Round steel tubes slide in the arm of a welding carriage. A small sprung key in each sleeve keeps the tube from rolling and gives the slide some drag.

- The tube has a 60° vee groove, 3 mm deep.
- The key moves in a reamed 6.5 mm hole, square to the tube.
- Behind it sits a stack of disc springs, 6 mm outside and 3.2 mm inside. It is 6.3 mm high when free and gives 100 N at 5 mm.
- An M8 set screw, pitch 1.25 mm, closes the hole.
- There must be no roll play, even after wear.
- A fitter must be able to set the spring without a gauge.
- It must not score the tube, which is plated or blackened.

Each carriage has three, so 9,000 are needed a year.

Brass slides on steel without scoring it and machines fast, so I turn the key from C360 and mill its tongue and its sloped back.

The tongue is a 60° vee like the groove. Its tip is cut off 0.8 mm short of the apex, so it bears on the flanks and never on the floor. The shoulder stays 0.4 mm off the tube. As the flanks wear, the spring pushes the tongue deeper, and no play appears between tongue and groove. The 6.47 mm body guides it in the hole.

A plain body would be too loose. Its 0.03 mm of play would let the key shift sideways, and on the thinner tube, 24 mm across, the flanks bear 11 mm from the axis: the tube would roll 0.16°, or 0.27 mm at 100 mm out. Even bodies picked to suit each hole, in steps of 0.005 mm, would leave about 0.005 mm and a roll of 0.026°, and the spring would take up no wear between body and hole.

So the key's back slopes at 35° across the tube, and a wedge with the same slope stands between it and the springs. The springs drive key and wedge apart, against opposite sides of the hole, and keep them there as they and the hole wear. With greased faces, at a friction of 0.15, the key is pressed sideways with 46 N, and 86 N of the springs' 100 N reaches the groove. That leaves no roll play; only a twist of more than about 0.5 N·m, which is 46 N at 11 mm, could lift the key off its side of the hole. The fitter greases key and wedge and puts them in together, with their slopes matched. A weight of only 1 kg, hung 100 mm out, twists a level tube by 1 N·m. So where a steady load twists the tube, he turns the key's long side the way that load pushes it, and the hole takes the load instead of the wedge.

The wedge is a part of its own, and the price is 9,000 of them a year. I ask its designer for the same brass, 6.47 mm in diameter and 3.3 mm long on its axis, with the slope in front and a stem behind.

That stem, 3 mm in diameter and 4.7 mm long, centres the disc springs and also serves as the gauge. The fitter runs the screw home on the stem and backs it off a quarter turn, 0.31 mm. The springs then stand at 5 mm and press with 100 N.

The model, in build123d:

```python
"""Friction key. Its tongue wedges into the tube's groove, without play; a wedge at its sloped back holds it to one side of its hole."""

from math import radians, tan
from build123d import *

VEE = 60  # between the flanks of the groove, and of the tongue
VEE_SLOPE = tan(radians(VEE / 2))
KEY_D, KEY_TIP, KEY_TONGUE, KEY_LENGTH = 6.5, 0.8, 3.4, 10  # lengths from the vee's apex
KEY_SLOPE = 35  # of the back, where the wedge drives the key against one side of the hole


def outline(corners, plane=Plane.XY):
    """A polygon; a corner's third number is its radius."""
    with BuildSketch(plane) as sketch:
        with BuildLine():
            Polyline([c[:2] for c in corners], close=True)
        make_face()
        for u, v, radius in (c for c in corners if len(c) == 3):
            fillet(sketch.vertices().sort_by_distance((u, v, 0))[0], radius)
    return sketch.sketch


def turn(profile, place=Pos(), mode=Mode.ADD):
    """Revolves (radius, z) corners about the z of place."""
    revolve(place * outline(profile, Plane.XZ), Axis.Z.located(place), mode=mode)


def tube_profile(bore, d, z0, z1, edge=0.5):
    inner, outer = bore / 2, d / 2
    skin = [(outer - edge, z0), (outer, z0 + edge), (outer, z1 - edge), (outer - edge, z1)]
    return skin + ([(inner + edge, z1), (inner, z1 - edge), (inner, z0 + edge), (inner + edge, z0)] if bore else [(0, z1), (0, z0)])


def vee(apex, height, plane):
    return outline([(0, apex), (height * VEE_SLOPE, apex + height), (-height * VEE_SLOPE, apex + height)], plane)


KEY_BODY = tube_profile(0, KEY_D - 0.03, -KEY_LENGTH, -KEY_TIP, 0.3)  # as long as key and wedge together
KEY_BACK = Plane((0, 0, -(KEY_LENGTH + KEY_TONGUE) / 2), z_dir=(0, tan(radians(KEY_SLOPE)), 1))  # slopes across the tube

with BuildPart() as key:
    turn(KEY_BODY)
    with BuildSketch(Plane.YZ):
        Rectangle(2 * KEY_D, 2 * KEY_TONGUE)
        add(vee(0, -KEY_TONGUE, Plane.XY), mode=Mode.SUBTRACT)
    extrude(amount=KEY_D, both=True, mode=Mode.SUBTRACT)
    split(bisect_by=KEY_BACK)  # the wedge takes the room behind

result = key.part
```
